10,000 a year are needed of the band that joins a servo's lower cover to its gear deck and carries off the motor's heat. Origin: centre of its lower end, +y toward the output, z up, mm. The neighbours stand 30 apart.

- Both neighbours are 65.8 × 30 with 1.2 corner radii. Each has pegs 4.3 across and 1.6 long at x ±11.7, y ±29.6; 2.5 mm screws run through them over the full height.
- Motor: 24.4 across, axis y −14.34, hung from the deck through the full height, giving off 4.2 W.
- The deck hangs 1.5 into the upper end over a centred 27.4 × 50.8 area, corner radius 3.
- An angle sensor at y 17.8 hangs down to z 21, within x ±11.5.
- A circuit board, x ±13.2, y −4 to 29.8, is pressed up against the lower end. It is cut away to 12.8 radius round the motor and sheds heat there.
- The servo slides into a 66.5 × 30.7 cut-out.

Heat and a long round motor decide this piece. Aluminium 6063-T6 spreads 4.2 W round the whole band. Extrusion gives parallel walls, so the cradle keeps the same gap over its full height. Lengths are sawn, both ends milled and the surface anodised.

The cradle is 24.9 mm across, which leaves 0.25 mm for heat paste, and it merges into the side walls. It is open by 90° toward the end wall, since a closed ring would add a third, narrow hollow to the die. Its lower edge also bears on the board and takes heat from it.

Outer walls are 1.3 mm, but only 1.0 mm where a channel runs beside them. Each corner has a 4.6 mm channel that receives the pegs and passes the screws. A 3 mm mouth joins the channel to the room beside it, so it needs no mandrel of its own.

The deck's hanging part cannot be extruded in, so a step 27.7 × 51.1 mm and 1.65 mm deep is milled into the upper end. That leaves 0.15 mm all round and beneath. The step also cuts 0.15 mm into the side walls, which keep 1.15 mm there.

CAD program (CadQuery, mm):

```python
"""Middle case."""

import math
import cadquery as cq

CASE_L = 65.8
CASE_W = 30
CORNER_R = 1.2
Z_SLEEVE = 6.4
Z_DECK = 36.4
CASE_SCREW_X = 11.7
CASE_SCREW_Y = 29.6
CHANNEL_D = 4.6
# module and count of each gear's teeth
MOTOR_TEETH, FIRST_WHEEL_TEETH = (0.3, 16), (0.3, 84)
THIRD_PINION_TEETH, OUTPUT_TEETH = (0.6, 15), (0.6, 42)


def centres(a, b):
    module, count = a
    return module * (count + b[1]) / 2


Y_OUTPUT = 17.8
CENTRE_SPARE = 0.02  # added to the centre distance of each pair of gears between output and motor, which places the motor's axis
Y_CENTRE = Y_OUTPUT - centres(THIRD_PINION_TEETH, OUTPUT_TEETH) - CENTRE_SPARE
Y_MOTOR = Y_CENTRE - centres(MOTOR_TEETH, FIRST_WHEEL_TEETH) - CENTRE_SPARE
SUMP_DROP = 1.5
SUMP_W = 27.4
SUMP_L = 50.8
SUMP_R = 3
SUMP_PLAY = 0.15
SLEEVE_H, SLEEVE_WALL = Z_DECK - Z_SLEEVE, 1.3
CRADLE_T, CRADLE_ROOT, CRADLE_OPENING = 1.4, 12.6, 90  # the opening in degrees
CRADLE_PLAY = 0.25  # the heat paste that fills it is left out
CHANNEL_WALL, CHANNEL_MOUTH, PROFILE_R = 1.25, 3, 0.4
STEP_W, STEP_L, STEP_R, STEP_DEEP = (size + k * SUMP_PLAY for size, k in ((SUMP_W, 2), (SUMP_L, 2), (SUMP_R, 1), (SUMP_DROP, 1)))  # milled for the deck's sump
MOTOR_D = 24.4
CORNERS = [(sx * CASE_SCREW_X, sy * CASE_SCREW_Y) for sx in (-1, 1) for sy in (-1, 1)]


def polar(radius, degrees):
    return radius * math.cos(math.radians(degrees)), radius * math.sin(math.radians(degrees))


def is_corner(edge, body):
    normals = [face.normalAt(edge.Center()) for face in edge.ancestors(body, "Face").Faces()]
    return len(normals) == 2 and abs(normals[0].dot(normals[1])) < 0.99


def sleeve_section():
    """The extruded profile: a motor cradle that is open toward the end wall, and a screw channel in each corner."""
    cradle_r = MOTOR_D / 2 + CRADLE_PLAY
    motor = cq.Workplane("XY", origin=(0, Y_MOTOR, 0))
    opening = [(0, 0), polar(CASE_W, 270 - CRADLE_OPENING / 2), polar(CASE_W, 270 + CRADLE_OPENING / 2)]
    inner_walls = (
        motor.circle(cradle_r + CRADLE_T).extrude(SLEEVE_H)
        .union(motor.rect(CASE_W, CRADLE_ROOT).extrude(SLEEVE_H))
        .cut(motor.circle(cradle_r).extrude(SLEEVE_H))
        .cut(motor.polyline(opening).close().extrude(SLEEVE_H))
        .union(cq.Workplane("XY").pushPoints(CORNERS).circle(CHANNEL_D / 2 + CHANNEL_WALL).extrude(SLEEVE_H))
    )

    rooms = (
        cq.Workplane("XY")
        .rect(CASE_W - 2 * SLEEVE_WALL, CASE_L - 2 * SLEEVE_WALL)
        .extrude(SLEEVE_H)
        .cut(inner_walls)
    )
    for x, y in CORNERS:
        inward = math.degrees(math.atan2(-y / abs(y), -x / abs(x)))
        channel = (
            cq.Workplane("XY")
            .circle(CHANNEL_D / 2)
            .extrude(SLEEVE_H)
            .union(cq.Workplane("XY").box(CHANNEL_D, CHANNEL_MOUTH, SLEEVE_H, centered=(False, True, False)))
            .rotate((0, 0, 0), (0, 0, 1), inward)
            .translate((x, y, 0))
        )
        rooms = rooms.union(channel)
    body = rooms.val()
    rooms = rooms.edges("|Z").filter(lambda e: is_corner(e, body)).fillet(PROFILE_R)

    return (
        cq.Workplane("XY")
        .rect(CASE_W, CASE_L)
        .extrude(SLEEVE_H)
        .edges("|Z")
        .fillet(CORNER_R)
        .cut(rooms)
    )


step = (
    cq.Workplane("XY", origin=(0, 0, SLEEVE_H - STEP_DEEP))
    .rect(STEP_W, STEP_L)
    .extrude(STEP_DEEP)
    .edges("|Z")
    .fillet(STEP_R)
)
sleeve = sleeve_section().cut(step)

result = sleeve
```
